Please design the bearing carrier for the two main pivots of a parallelogram lift arm, one at each end. That makes 40 a year.

A 25 mm pin runs through it and is held in a fork, 76 mm wide inside. Two bought flanged bushes carry the pin, one from each end: 28 mm outside, 20 mm long, with a flange 35 mm across and 1.5 mm thick that runs against the fork. Leave about half a millimeter of side play in all. The carrier is held by two upright plates, each 10 mm thick, with 21.6 mm between them, centered on its length. Their holes are cut to suit you.

The worst load is 15 kN across the pin, and the arm swings through 65 degrees at every lift. The two bushes must line up.

Fork width, two flanges and the play set the length: 76 - 3 - 0.6 = 72.4 mm. The bushes see 15,000 / (2 × 20 × 25) = 15 MPa.

The sleeve is welded into its two plates, so it must be weldable and stout enough to be bored true afterwards. I turn it from S355 tube, 45 mm outside with a 28 mm bore. The 8.5 mm wall leaves metal round the 35 mm flanges, which bear wholly on its ends.

Strength isn't the limit. Each bush carries 7.5 kN about 10 mm outside the middle of its plate, and that bends the sleeve with only some 10 MPa.

The bore is brought to size in one pass after welding, so both bushes share one axis. The edges have 0.5 mm chamfers, which also lead the bushes in.

The model, in build123d:

```python
"""Pivot sleeve."""

from functools import cache
from build123d import *

SLEEVE_D = 45
SLEEVE_LONG = 72.4
SLEEVE_BORE = 28


def half_section(*points):
    """Radius and height of each corner of a turned piece."""
    with BuildSketch(Plane.XZ) as sketch:
        with BuildLine():
            Polyline(*points, close=True)
        make_face()
    return sketch.sketch


def ring_section(bore, outside, low, high, lead=0.5):
    a, b = bore / 2, outside / 2
    return half_section((a + lead, low), (b - lead, low), (b, low + lead), (b, high - lead), (b - lead, high), (a + lead, high), (a, high - lead),
                        (a, low + lead))


@cache
def make_pivot_sleeve():
    with BuildPart() as sleeve:
        revolve(ring_section(SLEEVE_BORE, SLEEVE_D, -SLEEVE_LONG / 2, SLEEVE_LONG / 2), Axis.Z)
    return sleeve.part


result = make_pivot_sleeve()
```
